Every machine has to carry its rating data where an electrician or a crane driver can find it: maker, type, serial number, 400 V three-phase, 12.5 kVA, 18 A, air pressure and mass. Design the plate for it, 60 a year.

It goes on the left column cover, a flat upright panel of painted sheet steel. Measured from the cover's rear corner, the flat field runs from 6 to 217 mm forward, where a lubrication plate begins. In height, 40 to 485 mm above the cover's lower edge is free. There are screw heads below that and a bend above.

The cover gets oil mist and is wiped down with rags. Nothing pulls on the plate except its own weight. I don't want holes through the cover for it.

With no load and no holes allowed, a thin plate glued flat to the cover is enough. I choose 1 mm aluminium 6061, cut by laser and painted. It won't rust at its cut edges where rags and oil wear the paint. The same wear would wipe off data that is only painted on, so the data is engraved through the paint, 0.2 mm deep into the aluminium, before the plate is glued on. The letters are filled with black enamel, because bare aluminium hardly shows on the plate's grey paint. Where the enamel wears out, the cut letters can still be read. The model leaves the letters out, since the serial number changes with each plate.

The plate is 172 mm wide and 276 mm high. In the width it leaves 19 mm to the lubrication plate and 26 mm to the cover's rear corner, so the glue sits wholly on the flat. The upright format gives room for the data as a list, one line under another.

It weighs 17.2 x 27.6 x 0.1 x 2.7 = 128 g, about 1.3 N on some 475 cm² of glue, so screws would add nothing. The corners are rounded to 3 mm, because a sharp corner would catch the rag and start to lift.

The model, in FreeCAD:

```python
"""Data plate. The origin is the middle of the glued face; x runs forward along the cover, y up and z away from it."""

import FreeCAD as App
import Part
from FreeCAD import Vector

width = 172
height = 276
thickness = 1  # after painting, the data is engraved 0.2 deep into the front; its letters aren't modelled

plate = Part.makeBox(width, height, thickness, Vector(-width / 2, -height / 2, 0))
corners = [e for e in plate.Edges if abs(e.CenterOfMass.z - thickness / 2) < 0.01]
plate = plate.makeFillet(3, corners)

result = plate
Part.show(result)
```
